- Holds and frames a touchscreen on a classroom robot's rear wall. Pupils press the screen, and the robot gets laid on its back.
- Datum: middle of the screen board's front face; heights run outward.
- Screen board: 108 x 61 mm, 1.6 thick, with 3.2 mm holes at (±51, ±27).
- Glass: 93 x 60 mm, standing 4.2 mm high.
- Wall: a raised border, 111 x 67 mm overall, level with the board's face; M3 threads behind the board's holes.
- Screw heads are 5.6 mm across.
- Room on the wall: 112 mm wide, 37 mm above the middle.
- 100 a year, indoors.

Two jobs meet here: clamping the board and guarding the glass. A flat flange does the first. It is 110 x 67 mm and 1.6 mm thick, so it covers the gap between board and border, and the four screws pass through flange and board together into the wall.

For the second, a rim 1.3 mm wide stands round the glass. It is 4.6 mm high, 0.4 mm above the glass, so the rim meets a flat table before the glass does. It can't be much thicker: the screw heads begin 48.2 mm from the middle, and the rim ends at 48.

The opening leaves 0.2 mm a side round the glass, close enough to look fitted, while the flange presses on board and border and never on the glass.

I print it in PLA on its flat back, solid, in 0.2 mm layers. It then needs no support, and the thin flange is dense where the screws pull on it.

The model, in FreeCAD:

```python
"""Screen bezel."""

import FreeCAD as App
import Part
from FreeCAD import Vector

SLIP = 0.2  # gap a side round the glass
M3_CLEAR = 3.4
SCREEN_GLASS = (93, 60, 4.2)
SCREEN_HOLES = (102, 54)
BEZEL_SIZE, BEZEL_RIM = (110, 67, 1.6), 1.3


def corners(length, width):
    return [(sx * length / 2, sy * width / 2) for sx in (1, -1) for sy in (1, -1)]


def rounded_box(length, width, thickness, radius):
    """A box centred on the origin in x and y, its upright edges rounded."""
    box = Part.makeBox(length, width, thickness, Vector(-length / 2, -width / 2, 0))
    upright = [e for e in box.Edges if e.BoundBox.ZLength > thickness / 2]
    return box.makeFillet(radius, upright)


length, height = SCREEN_GLASS[0] + 2 * SLIP, SCREEN_GLASS[1] + 2 * SLIP
bezel = rounded_box(*BEZEL_SIZE, 3)
rim = rounded_box(
    length + 2 * BEZEL_RIM, height + 2 * BEZEL_RIM, SCREEN_GLASS[2] + 0.4, BEZEL_RIM
)
bezel = bezel.fuse(rim).removeSplitter()
bezel = bezel.cut(
    Part.makeBox(
        length,
        height,
        4 * SCREEN_GLASS[2],
        Vector(-length / 2, -height / 2, -2 * SCREEN_GLASS[2]),
    )
)
for x, y in corners(*SCREEN_HOLES):
    bezel = bezel.cut(
        Part.makeCylinder(M3_CLEAR / 2, 2 * BEZEL_SIZE[2] + 1, Vector(x, y, -1))
    )

result = bezel.removeSplitter()
Part.show(result)
```
